The rear end of a small frame on a gantry robot's bridge carries a cable chain, and this part props that end at one corner. It stands between a 3 mm sheet below and a 6.35 mm plate 190 mm above it, each with a 9 mm hole on the part's axis for an M8 x 16 button screw. A moving arm passes 22 mm in front of that axis, and the chain's side is 25 mm away from it; the load is about 60 N downward and 40 N sideways in an emergency stop, and 180 are needed a year.

Strength hardly matters here. With 40 N at 190 mm, a 25.4 mm square bar sees about 3 MPa. I choose that size for its ends, which give the thin sheet a broad, square footing around an M8 screw.

It is S235 bar sawn to 190 mm and tapped M8, 16 mm deep, in both ends. The screws reach 13 mm into the lower end and nearly 10 mm into the upper one. A folded sheet leg would need flanges and more screws for the same job.

Half the bar's width is 12.7 mm, so the arm passes 9 mm in front of it and the chain stays 12 mm away.

The part in FreeCAD (millimetres):

```python
"""Portal leg."""

import FreeCAD as App
import Part
from FreeCAD import Vector

PITCH = {3: 0.5, 4: 0.7, 5: 0.8, 6: 1, 8: 1.25, 10: 1.5, 12: 1.75, 16: 2, 20: 2.5, 30: 3.5}
CHAIN = {"X": (85, 50, 140, 45, 19, 8.5), "Y": (85, 50, 140, 30, 28, 9), "Z": (60, 36, 110, 30, 14, 1)}
X_CHAIN_PIN_Z = 2225
HOOD_TOP = 2060
PORTAL_LEG = 25.4
Z = Vector(0, 0, 1)


def holes(shape, points, out, diameter, depth):
    for p in points:
        shape = shape.cut(Part.makeCylinder(diameter / 2, depth, Vector(*p), out * -1))
    return shape


def tapped(shape, points, out, m, depth):
    """Blind threads, drilled three pitches deeper."""
    shape = holes(shape, points, out, m, depth)
    return holes(shape, points, out, round(m - PITCH[m] + 0.001, 1), depth + 3 * PITCH[m])


PORTAL_HEIGHT = X_CHAIN_PIN_Z + CHAIN["X"][1] / 2 - HOOD_TOP

leg = Part.makeBox(PORTAL_LEG, PORTAL_LEG, PORTAL_HEIGHT, Vector(-PORTAL_LEG / 2, -PORTAL_LEG / 2, 0))
leg = tapped(leg, [(0, 0, PORTAL_HEIGHT)], Z, 8, 16)
leg = tapped(leg, [(0, 0, 0)], Z * -1, 8, 16)

result = leg
Part.show(result)
```
